- Gives an open steel connector box at the foot of a welding robot a flat edge to seal against and a hold for its lid.
- Box: 220 × 200 outside. Two walls are 2.28 sheet, two are 6.35 plate, all ending at one height.
- Lid: drops over the box with 0.4 of play all round. Four M4 screws at 100 × 180, centred on the box, reach 6 below the gasket.
- Gasket: self-adhesive strip, 14 wide and 2 thick, pressed by 0.3.
- A circuit board of 150 × 90 goes in and out from above, with room for a hand beside it.
- Grinding dust and spatter outside.
- 40 a year.

Thin sheet edges give a gasket nothing to lie on, and they can't hold an M4 thread. A flat frame cut from 6.35 plate does both.

Its outline is exactly the box's 220 × 200, because anything that stood out would foul the lid's skirt. For the same reason the welds go on the inside. S235 welds to the box without trouble.

The frame is 18 wide. The 14 strip starts 1 from the inner edge and leaves 3 outside it, and the screws pass through the strip's middle. The opening is then 184 × 164 with 4 mm corners, which passes the board with 17 to 37 on each side.

The M4 threads go right through the plate, so the screws use all their 6 mm. Laser cutting suits a frame like this at forty a year, with only four holes to tap.

The part in FreeCAD (millimetres):

```python
"""Box rim."""

import FreeCAD as App
import Part
from FreeCAD import Vector


def grid(dx, dy, z=0):
    """Places at the corners of a rectangle."""
    return tuple(Vector(i * dx / 2, j * dy / 2, z) for i, j in ((1, 1), (-1, 1), (-1, -1), (1, -1)))


BOX_L, BOX_W, BOX_H = 220, 200, 150
BOX_END_T, RIM_W = 6.35, 18  # end plates and rim are seam-welded to the trough from inside, which leaves the outside flush for the lid
TAP_D = 4
RIM_TAPS = grid(100, BOX_W - RIM_W - 2, BOX_H - 1)

rim = Part.makeBox(BOX_L, BOX_W, BOX_END_T, Vector(-BOX_L / 2, -BOX_W / 2, BOX_H))

opening_l, opening_w = BOX_L - 2 * RIM_W, BOX_W - 2 * RIM_W
opening = Part.makeBox(opening_l, opening_w, BOX_END_T + 2, Vector(-opening_l / 2, -opening_w / 2, BOX_H - 1))
corners = [e for e in opening.Edges if e.BoundBox.ZLength > BOX_END_T]
opening = opening.makeFillet(4, corners)

holes = [Part.makeCylinder(TAP_D / 2, BOX_END_T + 2, p) for p in RIM_TAPS]
rim = rim.cut(opening).cut(Part.makeCompound(holes))

result = rim
Part.show(result)
```
